Plastic film runs over a free-turning roller made from aluminium tube, 60 mm outside and 54 mm inside. Each end needs a cap that carries a 6004 bearing, 42 mm outside and 12 mm wide, with the bearing's outer face level with the end of the tube. The bearing's outer ring turns with the roller while its axle stands still. A fixed side plate is 22 mm beyond the tube's end. Film tension and the roller's weight put up to 200 N on each cap at about 64 rpm. 160 caps a year are wanted.

The cap has to centre a bearing in a thin tube, so it is a turned ring of 6061, the same metal family as the tube; the two then grow together with temperature. A 2 mm flange stops it against the tube's end and leaves 20 mm to the side plate.

The spigot is 53.76 mm in diameter and 22 mm long. The 0.12 mm gap all round is filled with retaining compound, so the tube's bore needs no machining.

The outer ring sees a load that travels round it, so it must not creep. Its seat is bored to 41.98 mm for a press fit, 14 mm deep from the flange's face, and ends at a shoulder with a 36 mm bore. That puts the bearing level with the tube's end. The spigot is turned first, then held in soft jaws while the seat is bored, which keeps the two concentric.

CAD program (CadQuery, mm):

```python
"""Idler cap. z = 0 is the flange's outer face and the spigot points to +z; the tube's end lies at z = 2."""

import cadquery as cq

IDLER_D = 60
ROLLER_WALL = 3
CAP_FLANGE = 2
CAP_L = 24
BEARING_D = 42
BEARING_W = 12
SEAT_D = BEARING_D - 0.02


def cap_outside(d):
    spigot = d / 2 - ROLLER_WALL - 0.12
    return [(d / 2 - 0.5, 0), (d / 2, 0.5), (d / 2, CAP_FLANGE), (spigot, CAP_FLANGE), (spigot, CAP_L - 1), (spigot - 1, CAP_L)]


CAP_INSIDE = [(SEAT_D / 2 + 0.5, 0), (SEAT_D / 2, 0.5), (SEAT_D / 2, CAP_FLANGE + BEARING_W), (18, CAP_FLANGE + BEARING_W), (18, CAP_L)]
d = IDLER_D

cap = (
    cq.Workplane("XZ")
    .polyline(cap_outside(d) + CAP_INSIDE[::-1])
    .close()
    .revolve(360, (0, 0, 0), (0, 1, 0))
)

result = cap
```
